This lid closes a robot's hull against rain and carries up to 20 kg, with 3 g knocks. 40 a year. Datum: floor under the robot's centre, x left, y rear, z up, mm.

The welded hull is 274 wide. Its rim lies at z=240 from y=−127 to 154; the front falls away at 45°, the rear leans 28° from upright. A 3 mm foam seal on the rim must end up 2 mm thick.

Threads in the hull: M3 in the front slope, x=±93/±128, z=225; M5 in the side walls, y=−95/3/136, z=232, heads 0.5 proud; M4 in the rim at (±78,141.5), under 2 mm spacers.

The load stands on M4 studs at (±121,−112), (0,−112), (±121,−28), (−121,84), (121,58). Underneath, a circuit board hangs on M4 screws at x=41/121, y=85/137, with its M12 socket at (105,115). Aerials: M12 at (0,130), 6.35 mm at (−41,126).

A welded hull is never quite true, so only one end may place the lid. Two front tabs run 37 mm down the 45° slope, lie flat on it and are held by countersunk M3 screws. Everywhere else there is room: 0.8 mm inside each skirt, but only 0.3 mm over the heads of the M5 threads, 1.2 mm at the rear lip, 6 mm holes for the M5 skirt screws and slots for the two rear screws. Those two draw the lid down on the spacers, which sets the foam at 2 mm.

The skirts and the lip also shed water past the seal. The skirts are 17 mm deep, and 27.5 mm over the front half.

I use 2 mm 5052 aluminium, laser-cut with four bends and powder coated; no tool is needed for 40 a year. The studs all stand within 16 mm of the hull's outer edge, so the load goes down there and not through the middle of the sheet. At 3 g each stud carries about 84 N on average.

CAD program (build123d, mm):

```python
"""Lid."""

from math import cos, radians, sin, tan
from build123d import *

CLEAR = {2.5: 2.9, 3: 3.4, 4: 4.5, 5: 5.5, 6: 6.6}  # clearance holes
SINK_HEAD = 2.24  # ISO 10642, times the thread
FLATS, FLAT_PLAY = {6.35: 5.6, 8: 7, 12: 10.8, 16: 14.5, 22: 20}, 0.2  # by thread, the width across a fitting's two flats, which keep it from turning in its hole; the M12 aerial has none, and its hole is round
FLOAT = 0.5  # more clearance for holes that take up the scatter of bending and welding
SHEET, BEND_R = 1.5, 1.5
HALF_W = 137
RIM_Z = 240
NOSE_Y = -180
BROW_Z = 187
BROW_ANGLE = 45
RAKE = 28
TAIL_Y, TAIL_Z = 188, 176
RIM_FRONT = NOSE_Y + (RIM_Z - BROW_Z) * tan(radians(BROW_ANGLE))
RIM_REAR = TAIL_Y - (RIM_Z - TAIL_Z) * tan(radians(RAKE))
LID_T, LID_R, LID_Z = 2, 2, 244
LID_GAP, LIP_GAP, CORNER_GAP = 0.8, 1.2, 0.4  # the front tabs lie on the brow and place the lid; skirts and rear lip leave room for bends, welds and paint
LID_X = HALF_W + LID_GAP + LID_T
LID_FRONT = RIM_FRONT + (LID_Z - RIM_Z) * tan(radians(BROW_ANGLE)) - LID_T / cos(radians(BROW_ANGLE))
LID_REAR = RIM_REAR - (LID_Z - RIM_Z) * tan(radians(RAKE)) + (LID_T + LIP_GAP) / cos(radians(RAKE))
SKIRT_Z, SKIRT_DEEP_Z, SKIRT_STEP = 227, 216.5, (22, 30)
TAB_LONG, TAB_SHORT, TAB_INNER_X, REAR_LIP = 37, 17.5, (85.5, 74), 19  # down the slopes
TAB_SCREW_X, TAB_SCREW_DOWN = (-128, -93, 93, 128), 25
SKIRT_SCREW_Y, SKIRT_SCREW_Z = (-95, 3, 136), 232
LID_SCREWS = [(-78, 141.5), (78, 141.5)]
LID_SLOT = 6
POSTS = [(-121, -112), (0, -112), (121, -112), (-121, -28), (121, -28), (-121, 84), (121, 58)]
ANTENNA_AT = (-41, 126)
PUCK_AT = (0, 130)
PAYLOAD_SOCKET_AT = (105, 115)
PAYLOAD_AT = (81, 111)
BOARDS = {
    "driver": (56, 182, 3, [(x, y) for x in (-19, 19) for y in (-86, 0, 86)]),
    "controller": (100, 64, 3, [(x, y) for x in (-46, 46) for y in (-28, 28)]),
    "power": (110, 80, 3, [(x, y) for x in (-51, 51) for y in (-36, 36)]),
    "payload": (90.6, 62.6, 4, [(x, y) for x in (-40, 40) for y in (-26, 26)]),
    "lamp": (96, 28, 3, [(x, y) for x in (-19, 19) for y in (-9.5, 9.5)]),
}
TAB = Plane((0, LID_FRONT, LID_Z), (1, 0, 0), (0, -cos(radians(BROW_ANGLE)), sin(radians(BROW_ANGLE)))).location
LIP = Plane((0, LID_REAR, LID_Z), (-1, 0, 0), (0, cos(radians(RAKE)), sin(radians(RAKE)))).location


def spots(points, z=0, frame=Pos()):
    return [frame * Pos(x, y, z) for x, y in points]


def on_side(side, ys, z):
    """Places on the outside of a hull side, pointing outward."""
    return [Plane((side * HALF_W, y, z), (0, side, 0), (side, 0, 0)).location for y in ys]


TAB_SCREWS = spots([(x, -TAB_SCREW_DOWN) for x in TAB_SCREW_X], 0, TAB)
SKIRT_HOLES = on_side(1, SKIRT_SCREW_Y, SKIRT_SCREW_Z) + on_side(-1, SKIRT_SCREW_Y, SKIRT_SCREW_Z)
PAYLOAD_HOLES = [(PAYLOAD_AT[0] + x, PAYLOAD_AT[1] + y) for x, y in BOARDS["payload"][3]]


def inside_of(line, t):
    """The polyline t to the left of line."""
    ways = [(Vector(b) - Vector(a)).normalized() for a, b in zip(line, line[1:])]
    lefts = [Vector(-w.Y, w.X) for w in ways]
    mitres = [lefts[0], *((a + b) / (1 + a.dot(b)) for a, b in zip(lefts, lefts[1:])), lefts[-1]]
    return [(x + m.X * t, y + m.Y * t) for (x, y), m in zip(line, mitres)]


def folded(plane, line, t=SHEET, r=BEND_R):
    """The section of a folded sheet that lies to the left of line."""
    other = inside_of(line, t)
    left = [(b[0] - a[0]) * (c[1] - b[1]) > (b[1] - a[1]) * (c[0] - b[0]) for a, b, c in zip(line, line[1:], line[2:])]
    radii = [0, *(r + t * k for k in left), 0, 0, *(r + t * (not k) for k in left[::-1]), 0]
    return outline(plane, line + other[::-1], radii)


def outline(plane, points, radii=0):
    """A polygon with one corner radius, or one for each corner."""
    radii = radii if isinstance(radii, list) else [radii] * len(points)
    with BuildSketch(plane) as sketch:
        Polygon(*points, align=None)
        for point, r in zip(points, radii):
            if r:
                fillet(sketch.vertices().sort_by_distance(point)[0], r)
    return sketch.sketch


def mirrored(half):
    """The whole of an outline that is symmetric about x = 0."""
    return half + [(-x, y) for x, y in half[::-1]]


def flatted(plane, thread, play=0):
    """The section of a panel fitting's thread; with play, its hole."""
    with BuildSketch(plane) as sketch:
        Circle((thread + play) / 2)
        Rectangle(FLATS[thread] + min(play, FLAT_PLAY), 2 * thread, mode=Mode.INTERSECT)
    return sketch.sketch


reach, relief = LID_R + LID_T, 1.5
front_set, rear_set = reach * tan(radians(90 - BROW_ANGLE) / 2), reach * tan(radians(90 - RAKE) / 2)
neck_x, y0, y1, top = LID_X - reach, LID_FRONT + front_set, LID_REAR - rear_set, LID_Z - reach - relief
front_tip, rear_tip = (TAB * Pos(0, -front_set - relief)).position, (LIP * Pos(0, -rear_set - relief)).position

def front_edge(z):
    return RIM_FRONT + (z - RIM_Z) * tan(radians(BROW_ANGLE)) + CORNER_GAP, z

def rear_edge(z):
    return RIM_REAR - (z - RIM_Z) * tan(radians(RAKE)), z

with BuildPart() as lid:
    extrude(folded(Plane.YZ, [(rear_tip.Y, rear_tip.Z), (LID_REAR, LID_Z), (LID_FRONT, LID_Z), (front_tip.Y, front_tip.Z)], LID_T, LID_R), neck_x, both=True)
    extrude(folded(Plane.XZ.offset(-y0), [(LID_X, top), (LID_X, LID_Z), (-LID_X, LID_Z), (-LID_X, top)], LID_T, LID_R), y1 - y0, dir=(0, 1, 0))
    tab = [(TAB_INNER_X[1], -TAB_SHORT), (TAB_INNER_X[0], -TAB_LONG), (LID_X, -TAB_LONG), (LID_X, -front_set - relief)]
    extrude(outline(Plane(TAB), mirrored(tab), [2, 2, 2, 0, 0, 2, 2, 2]), LID_T, dir=-Plane(TAB).z_dir)
    extrude(outline(Plane(LIP), mirrored([(LID_X, -REAR_LIP), (LID_X, -rear_set - relief)]), [2, 0, 0, 2]), LID_T, dir=-Plane(LIP).z_dir)
    skirt = [front_edge(top), front_edge(SKIRT_DEEP_Z), (SKIRT_STEP[0], SKIRT_DEEP_Z), (SKIRT_STEP[1], SKIRT_Z), rear_edge(SKIRT_Z), rear_edge(top)]
    for x in (LID_X - LID_T, -LID_X):
        extrude(outline(Plane.YZ.offset(x), skirt, [0, 0, 2, 2, 0, 0]), LID_T, dir=(1, 0, 0))
    holes = [(CLEAR[5] + FLOAT, SKIRT_HOLES), (4, spots(POSTS, LID_Z)), (CLEAR[4], spots(PAYLOAD_HOLES, LID_Z)), (12.4, spots([PUCK_AT], LID_Z))]
    for d, places in holes:
        with Locations(*places):
            Cylinder(d / 2, 3 * LID_T, mode=Mode.SUBTRACT)
    for at, size, play in ((PAYLOAD_SOCKET_AT, 12, 0.4), (ANTENNA_AT, 6.35, 0.15)):
        extrude(flatted(Plane(Pos(*at, LID_Z)), size, play), -LID_T, mode=Mode.SUBTRACT)
    with BuildSketch(Plane.XY.offset(LID_Z)):
        with Locations(*LID_SCREWS):
            SlotOverall(LID_SLOT, CLEAR[4], rotation=90)
    extrude(amount=-LID_T, mode=Mode.SUBTRACT)
    with Locations(*TAB_SCREWS):
        CounterSinkHole(CLEAR[3] / 2, 3 * SINK_HEAD / 2, LID_T, 90)

result = lid.part
```
